This part is the fixed backbone of a small vertical lift that carries a robot arm. It rides on a travelling carriage.

Datum: middle of the back face at the bottom end; x forward, y sideways, z up.

- Carriage bracket on the back face: six M8 screws at y = ±25, z = 340, 420 and 500 mm.
- Two guide rails, 15 mm wide and 530 mm long, seated at x = 38, y = ±40. Each has nine M4 screws at 60 mm pitch, centred on z = 267.5. One rail needs a side reference.
- End plates at z = 0 and 535, each with four M8 screws at x = 10 and 30, y = ±25. They hold the bearings of the lift's ball screw.

The sliding column passes 28 mm in front of the rail seats, and the nut plate at its foot 20 mm. A hard carriage stop puts up to 700 N m about x into the rails, and the arm's base drive twists the body with 150 N m about z. With the arm pointing forward, its shoulder drive bends the body with another 150 N m about y. At the lowest position the rail blocks sit 216 mm below the bottom bracket screws. Indoor use; 50 a year.

Twist and bending about y matter most here, because the arm multiplies them at the tool. A solid 40 × 100 mm bar of 6061-T6 has a torsion constant of about 159 cm⁴. Under 150 N m over 216 mm it turns 150,000 × 216 / (26,000 × 1,590,000) = 0.0008 rad, or 0.8 mm at 1 m of reach. The same moment about y bends it by 150,000 × 216 / (69,000 × 533,000) = 0.0009 rad, or 0.9 mm at 1 m. Bending stress under 700 N m is about 11 MPa.

The bar is sawn slightly long and its ends are milled square, to 535 mm, because a sawn end would tilt the screw's bearings. Both rail seats are then milled 2 mm deep in one set-up, so they share a plane. This leaves a raised land between them. One rail lies against its edge at y = -32.5. The other stands 0.5 mm clear of its edge and is set parallel to the first.

The rail threads are cut on the mill in the same set-up. The back and end threads, M8 and 21 to 22 mm deep, can be drilled in a jig. The body is anodised.

CAD program (build123d, mm):

```python
"""Lift body. Here x = 0 is the middle of the bar's thickness, 20 mm in front of the brief's datum."""

import math
from collections import namedtuple
from types import SimpleNamespace as Sizes
from build123d import *

ARM_X = 690
POST = 80
MIDDLE_X = 385
AXIS_WIDTH = 80
AXIS_Z = 890
AXIS_X = MIDDLE_X + POST / 2 + AXIS_WIDTH / 2
RAIL_SHOULDER, RAIL_PLAY = 2, 0.5  # rail seats are milled; one rail of a pair lies against its shoulder, the other is set from it
TRAVEL_GUIDE = Sizes(rail=(20, 17.5), length=1790, screw=5, sunk=8.5, block=(44, 77.5, 30), holes=(32, 36))
LIFT_GUIDE = Sizes(rail=(15, 15), length=530, screw=4, sunk=5.3, block=(34, 61, 28), holes=(26, 26))
RAIL_PITCH = 60
LIFT_RAIL_Y = 40
CARRIAGE = 20
LIFT_BRACKET = 15
CARRIAGE_X = AXIS_X + AXIS_WIDTH / 2 + TRAVEL_GUIDE.block[2]
LIFT_BOTTOM = 390
LIFT_TOP = 925
LIFT_BAR = (40, 100)  # solid: its torsion constant is 159 cm4, twice the column's
LIFT_X, LIFT_LENGTH = CARRIAGE_X + CARRIAGE + LIFT_BRACKET + LIFT_BAR[0] / 2 - ARM_X, LIFT_TOP - LIFT_BOTTOM
PITCH = {2: 0.4, 2.5: 0.45, 3: 0.5, 4: 0.7, 5: 0.8, 6: 1, 8: 1.25, 12: 1}
TAP_DRILL = {2: 1.6, 2.5: 2.05, 3: 2.5, 4: 3.3, 5: 4.2, 6: 5, 8: 6.8, 12: 11}
CLEARANCE = {2: 2.4, 2.5: 2.9, 3: 3.4, 4: 4.5, 5: 5.5, 6: 6.6, 8: 9}
COUNTERBORE = {2.5: 5, 3: 6, 4: 8, 5: 10, 6: 11, 8: 15}
DRILL_POINT = 140
REAM_LEAD = 0.6
X = Vector(1, 0, 0)
Z = Vector(0, 0, 1)
UP = (Align.CENTER, Align.CENTER, Align.MIN)
Bore = namedtuple("Bore", "at along d depth kind sink sink_depth fine", defaults=("drill", 0, 0, 0))


def tapped(points, along, d, depth, fine=0):
    return [Bore(Vector(p), along, d, depth, "tap", fine=fine) for p in points]


def pitch_of(hole):
    return hole.fine or PITCH[hole.d]


def cleared(points, along, screw, through, sunk=0):
    """Clearance holes for a screw, with a counterbore if sunk."""
    return [Bore(Vector(p), along, CLEARANCE[screw], through + 0.5, "drill", COUNTERBORE[screw] if sunk else 0, sunk) for p in points]


def pilot_of(hole):
    """Diameter and full-diameter depth of the drill that starts a hole."""
    if hole.kind == "tap":
        return hole.d - hole.fine if hole.fine else TAP_DRILL[hole.d], hole.depth + 2 * pitch_of(hole)
    if hole.kind == "ream":
        return round(hole.d - 0.2, 1), hole.depth + REAM_LEAD
    return hole.d, hole.depth


def facing(at, out, x=None):
    """A place whose z points along out."""
    return Location(Plane(origin=at, x_dir=x, z_dir=out))


def outline(points, plane=Plane.XY, radius=0):
    with BuildSketch(plane) as sketch:
        with BuildLine():
            Polyline(*points, close=True)
        make_face()
        if radius:
            fillet(sketch.vertices(), radius)
    return sketch.sketch


def section(points):
    """Half of a round piece's section, from (r, z) points."""
    return outline(points, Plane.XZ)


def cutters(holes):
    """What drills, taps, reamers and counterbores take away."""
    shapes, placed = {}, []
    for hole in holes:
        if hole[2:] not in shapes:
            d, depth = pilot_of(hole)
            steps = [(hole.sink / 2, 0), (hole.sink / 2, hole.sink_depth)] if hole.sink else []
            steps += [(hole.d / 2, hole.sink_depth), (hole.d / 2, hole.depth)]
            steps += [(d / 2, hole.depth), (d / 2, depth)] if d < hole.d else []
            tip = 0 if hole.kind == "flat" else d / 2 / math.tan(math.radians(DRILL_POINT / 2))
            shapes[hole[2:]] = Solid.revolve(section([(0, 0), *steps, (0, depth + tip)]).face(), 360, Axis.Z)
        placed.append(facing(hole.at, hole.along) * shapes[hole[2:]])
    return placed


def drill(holes):
    add(cutters(holes), mode=Mode.SUBTRACT)


def block(xs, ys, zs, mode=Mode.ADD):
    with Locations((xs[0], ys[0], zs[0])):
        Box(xs[1] - xs[0], ys[1] - ys[0], zs[1] - zs[0], align=Align.MIN, mode=mode)


def pattern(centres, dx, dy, z):
    return [(x + u * dx / 2, y + v * dy / 2, z) for x, y in centres for u in (-1, 1) for v in (-1, 1)]


LIFT_CORES = [(x, y) for x, y, _ in pattern([(LIFT_X, 0)], 20, 50, 0)]
LIFT_BOLTS = [(x, y) for x in (-25, 25) for y in (-160, -80, 0)]


def rail_holes(g):
    count = round(g.length / RAIL_PITCH + 0.2)
    return cleared([(RAIL_PITCH * (k - (count - 1) / 2), 0, g.rail[1]) for k in range(count)], -Z, g.screw, g.rail[1], g.sunk)


def rail_shoulders(g, apart):
    return g.rail[0] / 2 - apart, apart - g.rail[0] / 2 - RAIL_PLAY


def mill_rail_seats(g, apart, floor, length):
    for y in rail_shoulders(g, apart):
        block((floor, floor + RAIL_SHOULDER), sorted((y, 2 * y)), (0, length), Mode.SUBTRACT)


def lift_body_holes():
    seat, ends = LIFT_BAR[0] / 2 - RAIL_SHOULDER, [(x - LIFT_X, y) for x, y in LIFT_CORES]
    return (tapped([(seat, y, LIFT_LENGTH / 2 + h.at.X) for y in (-LIFT_RAIL_Y, LIFT_RAIL_Y) for h in rail_holes(LIFT_GUIDE)], -X, 4, 11.5)
            + tapped([(-LIFT_BAR[0] / 2, y, AXIS_Z + z - LIFT_BOTTOM) for y, z in LIFT_BOLTS], X, 8, 21)
            + tapped(ends, Z, 8, 22) + tapped([(x, y, LIFT_LENGTH) for x, y in ends], -Z, 8, 22))


with BuildPart() as body:
    Box(*LIFT_BAR, LIFT_LENGTH, align=UP)
    mill_rail_seats(LIFT_GUIDE, LIFT_RAIL_Y, LIFT_BAR[0] / 2 - RAIL_SHOULDER, LIFT_LENGTH)
    drill(lift_body_holes())

result = body.part
```
